Each gripper needs a type label that stays readable in a greasy workshop at 5 to 60 °C; 4,000 a year. It goes on one broad face of the black nylon body. Datum: the middle of the body's rear edge. The free strip there lies between 11.3 and 22 mm forward, and 19 mm to each side. The face is also a mounting face, so nothing may stand proud of it. The body can have a seat up to 0.2 mm deep, cut to the label's outline with 0.25 mm of play all round. Fingers and brackets brush over the label, and it must not peel.

Paper would soak up grease, so this is self-adhesive PET film, cut on a steel-rule die. The film is 0.15 mm thick and lies 0.05 mm below the face in a 0.2 mm seat, out of the way of brackets.

It measures 25 × 9 mm, with the long side across the body. With the play round it, the seat takes 9.5 mm of the 10.7 mm strip. The ends are full half-circles: there are no corners to lift.

The model, in CadQuery:

```python
"""Label. The self-adhesive type label, without its print.

The origin is the middle of its sticky side, which lies on the seat's floor 16.5 mm forward of the body's rear edge; x points forward, z out of the face.
"""

import cadquery as cq

LABEL_L = 25
LABEL_W = 9
LABEL_T = 0.15

result = cq.Workplane("XY").slot2D(LABEL_L, LABEL_W, 90).extrude(LABEL_T)
```
